The coil that frees a motor's holding brake is wound on this piece and then potted into an iron carrier. Depths count from the carrier's pole face.

- Pocket in the carrier: a ring from Ø26 to Ø40, 17.5 deep, open at the pole face.
- The coil's two leads leave through a slot in the pocket's outer wall, 2.5 wide and 2.5 deep, also open at the pole face.
- A steel plate closes onto the pole face, so nothing may stand out of the pocket.
- Coil: 1,500 turns of 0.21 wire, 52 mm² of copper in section. It should fill no more than about 62% of its room.
- The coil runs on 24 V and reaches 120 °C. It must be insulated from the iron on its inside and at both ends.
- The winding must stay in place while the coil is handled.
- 20,000 a year.

Room for wire is what counts here, so the walls are as thin as I want to mould them. Core and flanges are about 1 mm thick, in PBT with 30% glass, which is flame-retardant and stands the heat.

The bobbin is 17.1 mm long and sits on the pocket's floor, 0.4 mm below the pole face. Its flanges are Ø39.6. Between them remains a room 14.8 mm long and 5.7 mm deep, about 85 mm², so the copper fills 61% of it.

The mould opens across the axis, and the flanges lean 1.2° on both sides to release. They grow to 1.1 mm at the root, where the wire pushes them apart, and R0.3 rounds that corner. A side core forms the bore, which widens from Ø26.1 at the floor to Ø26.4 at the mouth. The bobbin thus slides over the inner pole and leaves a gap for the potting.

The model, in CadQuery:

```python
"""Brake bobbin. Its z = 0 is the end at the pocket's mouth, 0.4 below the pole face; z runs toward the pocket's floor."""

from math import radians, tan
import cadquery as cq

GLUE_LINE = 0.04
MOULD_R = 0.3
PLASTIC_DRAFT = 1
POCKET_IN = 26
BOBBIN_T = 0.9
BOBBIN_L = 17.1
BOBBIN_D = 39.6


def slope(degrees):
    return tan(radians(degrees))


BOBBIN_R = (POCKET_IN + 2 * GLUE_LINE) / 2
BOBBIN_LEAN = (BOBBIN_D / 2 - BOBBIN_R) * slope(PLASTIC_DRAFT)
BOBBIN_CORE = [(BOBBIN_R + BOBBIN_L * slope(PLASTIC_DRAFT / 2), 0), (BOBBIN_R, BOBBIN_L)]
WINDING_R, WINDING_Z = BOBBIN_CORE[0][0] + BOBBIN_T, BOBBIN_T + 2 * BOBBIN_LEAN

rim = BOBBIN_D / 2
result = (
    cq.Workplane("XZ")
    .polyline([
        *BOBBIN_CORE,
        (WINDING_R, BOBBIN_L),
        (rim, BOBBIN_L - BOBBIN_LEAN),
        (rim, BOBBIN_L - WINDING_Z + BOBBIN_LEAN),
        (WINDING_R, BOBBIN_L - WINDING_Z),
        (WINDING_R, WINDING_Z),
        (rim, WINDING_Z - BOBBIN_LEAN),
        (rim, BOBBIN_LEAN),
        (WINDING_R, 0),
    ])
    .close()
    .revolve(360, (0, 0, 0), (0, 1, 0))
    .edges("%CIRCLE")
    .filter(lambda e: WINDING_Z - 0.001 < e.Center().z < BOBBIN_L - WINDING_Z + 0.001)
    .fillet(MOULD_R)
)
```
